In a wafer robot, a vertical slide joins four rail runners, a ball nut's bracket and the mast that carries the whole head. Take the middle of its lower edge as datum. The runners lie behind it, centred 48 mm to either side at heights 20 and 74, each 34 mm wide and 40 mm long with two M4 threads 26 mm apart. The bracket, also behind, has M5 threads 24 mm to either side at heights 49 and 61. The mast, an 80 × 60 mm box section, stands in front. It has 6.6 mm holes 16 mm to either side at heights 12 and 82, and dowel holes for 5 mm pins on the centre line at the same heights. A grease gun must pass through at height 38.5, and a sensor flag is fixed at height 41 by two M3 screws, 48 and 58 mm to the left as seen from the runners' side. The slide carries 32 kg and a tilting moment of about 40 N m. In a crash two stops press up on its lower edge with about 6.5 kN. The yearly need is 200.

A flat plate does all of this. It measures 130 × 94 mm, exactly the outline of the four runners, and is milled from 6061 with both faces cut flat. All holes come from the mast's side, in one set-up.

The tilting moment over the runners' 54 mm spacing is 40 / 0.054 = 740 N, or 370 N on each of two runners and 185 N on each M4 screw.

The thickness of 16 mm comes from the screws. The mast covers the bracket's screws and the inner screws of the runners, so no head may stand proud. The M4 heads lie in slots 5 mm deep and the M5 heads in counterbores 7.5 mm deep, and solid metal remains under both. The mast's M6 screws get 11 mm of thread through its 5 mm wall.

Two pressed 5 mm dowels, 70 mm apart, set the mast upright, and a 10 mm hole lets the grease gun through.

The part in build123d (millimetres):

```python
"""Carriage. The origin is the middle of the lower edge, on the runners' face; y points to the mast, whose side is called BACK here."""

import math
from build123d import *

PITCH = {2: 0.4, 2.5: 0.45, 3: 0.5, 4: 0.7, 5: 0.8, 6: 1, 10: 1}
CLEARANCE = {2: 2.4, 2.5: 2.9, 3: 3.4, 4: 4.5, 5: 5.5, 6: 6.6}
COUNTERBORE = {3: 6.5, 4: 8, 5: 10, 6: 11}
PRESS = 0.025
RAIL_X = 48
BLOCK_L = 40
BLOCK_HOLES = 26
BLOCK_SPAN = 54
GREASE_HOLE = 10
NUT_Z = 64
NUT_FLANGE_T = 11
BRACKET_H, BRACKET_SCREW_X, BRACKET_SCREW_PITCH, BRACKET_SCREW_SUNK = 22, 24, 12, 7.5
BRACKET_Z = NUT_Z + NUT_FLANGE_T
CARRIAGE_Z, CARRIAGE_W, CARRIAGE_T, BLOCK_SCREW_SUNK = 31, 130, 16, 5
CARRIAGE_H = BLOCK_SPAN + BLOCK_L
FLAG_Z = 72
BACK = (0, 1, 0)
HANG = (Align.CENTER, Align.CENTER, Align.MAX)
CUT = Mode.SUBTRACT


def corners(width, depth, centre=(0, 0)):
    return [(centre[0] + i * width / 2, centre[1] + j * depth / 2) for i in (-1, 1) for j in (-1, 1)]


def moved(points, by):
    return [(x + by[0], y + by[1]) for x, y in points]


def seat(point, way):
    """A place on a face, with its z pointing out of the metal."""
    return Location(Plane(origin=point, z_dir=way))


def on_wall(points, y, way):
    return [seat((x, y, z), way) for x, z in points]


BLOCKS = corners(2 * RAIL_X, BLOCK_SPAN, (0, CARRIAGE_H / 2))
BLOCK_SCREWS = [(x + side * BLOCK_HOLES / 2, z) for x, z in BLOCKS for side in (-1, 1)]
BRACKET_HOLES = corners(2 * BRACKET_SCREW_X, BRACKET_SCREW_PITCH, (0, BRACKET_H / 2))
BRACKET_SCREWS = moved(BRACKET_HOLES, (0, BRACKET_Z - CARRIAGE_Z))
MAST_FOOT_SCREWS = corners(32, 70, (0, CARRIAGE_H / 2))
MAST_DOWELS = [(0, z) for _, z in MAST_FOOT_SCREWS[:2]]
GREASE_Z = NUT_Z + NUT_FLANGE_T / 2
GREASE_WAY = [(0, GREASE_Z - CARRIAGE_Z)]
FLAG_SCREWS = [(x, FLAG_Z - CARRIAGE_Z) for x in (-58, -48)]


def block(xs, ys, zs, mode=Mode.ADD):
    with Locations((xs[0], ys[0], zs[0])):
        Box(xs[1] - xs[0], ys[1] - ys[0], zs[1] - zs[0], align=Align.MIN, mode=mode)


def across(width, middle=0):
    return middle - width / 2, middle + width / 2


def oblong(size, at=((0, 0),), angle=0):
    with BuildSketch() as outline, Locations(*at):
        SlotOverall(*size, rotation=angle)
    return outline.sketch


def drill(seats, d, depth, point=False):
    with Locations(*seats):
        Cylinder(d / 2, depth, align=HANG, mode=CUT)
        if point:
            with Locations((0, 0, -depth)):
                Cone(0, d / 2, 0.3 * d, align=HANG, mode=CUT)


def tap(seats, thread, depth, run_out=3):
    """A blind thread, with its core hole so many pitches deeper."""
    drill(seats, thread, depth)
    drill(seats, thread - PITCH[thread], depth + run_out * PITCH[thread], point=True)


def counterbore(seats, thread, sunk, depth):
    drill(seats, COUNTERBORE[thread], sunk)
    drill(seats, CLEARANCE[thread], depth)


def block_screw_pockets():
    return oblong((BLOCK_HOLES + 19, 9), [(x + math.copysign(5, x), z) for x, z in BLOCKS])


with BuildPart() as carriage:
    block(across(CARRIAGE_W), (0, CARRIAGE_T), (0, CARRIAGE_H))
    chamfer(carriage.edges().filter_by(Axis.Y), 3)
    drill(on_wall(BLOCK_SCREWS, CARRIAGE_T, BACK), CLEARANCE[4], CARRIAGE_T)
    extrude(Plane.XZ.offset(-CARRIAGE_T) * block_screw_pockets(), BLOCK_SCREW_SUNK, mode=CUT)
    drill(on_wall(MAST_DOWELS, CARRIAGE_T, BACK), 5 - PRESS, CARRIAGE_T)
    drill(on_wall(GREASE_WAY, CARRIAGE_T, BACK), GREASE_HOLE, CARRIAGE_T)
    counterbore(on_wall(BRACKET_SCREWS, CARRIAGE_T, BACK), 5, BRACKET_SCREW_SUNK, CARRIAGE_T)
    drill(on_wall(MAST_FOOT_SCREWS, CARRIAGE_T, BACK), 6, CARRIAGE_T)
    tap(on_wall(FLAG_SCREWS, CARRIAGE_T, BACK), 3, 8)

result = carriage.part
```
